Near each corner of a load cage, the top guard rail needs support from the floor ring. There are two such places at every corner, one on the end and one on the side, all alike.

Datum is the ring's top: 25 wide, flat between edges rounded to 3. The rail's underside is 280 above it, and the rail is 25 square with the same rounded edges and runs directly over the ring. Both are steel. The supports stand where the straight runs begin, right beside the bends.

Staff lean on the rail and pull the vehicle by it. Count on 300 N, level, at the rail's middle height, and let one support bear it alone. Hands and trays rub past, so no sharp edges. The cage is powder coated as a whole. That makes 960 pieces a year.

The force is level and may come from any side, so I want a section that is equally stiff both ways. Square S235 tube, 25 x 25 x 1.5, is that, and it matches the width of ring and rail, so its faces run on without a step. Its corners are rounded to 3 mm for hands and trays.

Each piece is sawn square to 280 and welded top and bottom. Its two flush walls stand over the rounded edges of ring and rail, 0.4 to 3 mm clear, so the weld there has to fill that groove before it is ground flush. With 960 a year, having no holes or end shapes keeps it to a single cut.

The worst bending is at the foot: 300 N x 292.5 mm = 88 N m. The section modulus is about 970 mm³ for a pull square to a face, which gives some 90 MPa. For a pull across the corners it is only about 740 mm³, which gives some 119 MPa. That is the worst case, and about half the steel's 235 even with no help from the neighbouring supports.

The part in build123d (millimetres):

```python
"""Post. It stands along z, with the origin at the middle of its length, 140 above the ring's top."""

from build123d import *

DECK_LOW = 335
DECK_T = 5
DECK_TOP = DECK_LOW + DECK_T
CAGE_TOP = 675
TUBE, GRID_H, TUBE_WALL, TUBE_R = 25, 30, 1.5, 3
GRID_TOP = DECK_TOP + GRID_H
POST_L = CAGE_TOP - TUBE - GRID_TOP


def box_section(w, h, wall):
    with BuildSketch() as section:
        RectangleRounded(w, h, TUBE_R)
        RectangleRounded(w - 2 * wall, h - 2 * wall, TUBE_R - wall, mode=Mode.SUBTRACT)
    return section.sketch


plane = Plane.XY
length = POST_L
h = TUBE

with BuildPart() as tube:
    extrude(plane * box_section(TUBE, h, TUBE_WALL), length / 2, both=True)

result = tube.part
```
